- Seals the horizontal seam between the lower housing and the cover of a spin coater against splashes of resist, acetone, isopropanol and PGMEA.
- Plan datum: spindle axis, y to the rear.
- Lower housing: 280 mm wide, from y -154.5 to 130.5, with flanges about 18 mm wide all round.
- Cover: matching flanges at the front and sides. At the rear it has only the lower edge of its skirt, from y 129 to 130.5.
- Four guide tubes, 7.94 mm in diameter, stand through the seam at x ±129, y -90 and 112. The cover comes to rest on their ends, 1.6 mm above the lower flanges.
- Four tie rods inside the tubes pull the cover down; the gasket should take no more than about 100 N from each.
- The cover comes off for service and goes back on the same gasket.
- 15 to 35 °C; 300 a year.

Two bent sheet housings never meet evenly, so the seam needs something soft that still closes when the gap varies. I use cellular EPDM foam, which withstands acetone and isopropanol, laser-cut in one piece so that no corner has a joint.

It is 2.4 mm thick in a gap of 1.6 mm, a squeeze of one third. The tubes fix that gap, so overtightening a rod cannot crush the foam. With some 12,000 mm² under the cover's flanges and about 25 kPa in the foam, the push is 0.3 kN, or 75 N for each rod.

The strip is 16 mm wide and stays 2 mm inside the side walls. At the rear it comes to within 0.5 mm of the outer face, because there the cover presses only with the edge of its skirt; a 2 mm inset would miss it.

Four 8.1 mm holes fit closely round the tubes and keep the ring in place while the cover is lowered.

CAD program (build123d, mm):

```python
"""Seam gasket. It is kept by the ends of the guide tubes, which set its squeeze."""

from build123d import *

EDGE = 0.5
SHEET = 1.52
WIDTH = 280
REAR_Y = 129
FLANGE = 18
FRONT_Y = -154.5
BACK_Y = REAR_Y + SHEET
FLANGE_SCREW_X = 129
COVER_SCREWS = [(i * FLANGE_SCREW_X, y) for y in (-90, 112) for i in (-1, 1)]
GUIDE_HOLE = 8.1
SEAM_GASKET_T, GASKET_INSET = 2.4, 2

front, rear, width = FRONT_Y + GASKET_INSET + EDGE, BACK_Y - EDGE, FLANGE - GASKET_INSET
with BuildPart() as gasket:
    with BuildSketch():
        with Locations((0, (front + rear) / 2)):
            RectangleRounded(WIDTH - 2 * GASKET_INSET, rear - front, GASKET_INSET)
            RectangleRounded(WIDTH - 2 * FLANGE, rear - front - 2 * width, GASKET_INSET, mode=Mode.SUBTRACT)
        with Locations(*COVER_SCREWS):
            Circle(GUIDE_HOLE / 2, mode=Mode.SUBTRACT)
    extrude(amount=SEAM_GASKET_T)

result = gasket.part
```
